When a cleaner takes the prefilter out of an air shower, the blower's inlet lies open behind it. Design the guard that keeps fingers from the wheel, which turns at 2800 rpm.

It sits on the flat rim of a steel bell mouth, 200 outside and 170 inside; take that face and the shaft's axis as datum. The wheel's nearest edge is 21.5 behind the face. Behind the rim the mouth narrows to a bore of 132.

The blower draws 0.13 m³/s through the guard and has little pressure to spare, so the guard should be more open than the bore. It carries no load beyond a hand's touch. The air is room air at 5 to 40 °C that has passed the prefilter, and the fine filter comes after the blower. Plan for 600 a year.

Two demands pull against each other: slots narrow enough for fingers, and more open area than the bore's 13,700 mm².

ISO 13857 asks for 20 mm between a slot of up to 8 mm and the danger behind it. The wheel is 21.5 away, so 8 mm slots are allowed, and I use that width in full. A wider slot would need 80 mm.

The guard is a flat disc of 200 in 1.5 mm DC01. Fifteen rows of slots stand 10.5 apart, which leaves bars of 2.5. Together the slots open about 16,400 mm², a fifth more than the bore. A 3 mm web down the middle ties the bars together, so none spans more than about 85. The solid rim, some 12 wide, is spot welded to the bell mouth.

Thirty slots are quick work for a laser, and a flat part needs no other forming. It is zinc plated after welding; the fine filter downstream makes stainless unnecessary.

The part in build123d (millimetres):

```python
"""Inlet guard. Keeps fingers from the impeller while the prefilter is out."""

from math import sqrt
from build123d import *

T = 1.5
INLET_HOLE = 172
INLET_RING_D = 200
GUARD_SLOT, GUARD_PITCH, GUARD_ROWS = 8, 10.5, range(-7, 8)
CUT = Mode.SUBTRACT

with BuildPart() as part:
    with BuildSketch():
        Circle(INLET_RING_D / 2)
        for y in [row * GUARD_PITCH for row in GUARD_ROWS]:
            reach = round(sqrt((INLET_HOLE / 2) ** 2 - y**2))
            with Locations(*[(s * (reach + T) / 2, y) for s in (-1, 1)]):
                SlotOverall(reach - T, GUARD_SLOT, mode=CUT)
    extrude(amount=T)

result = part.part
```
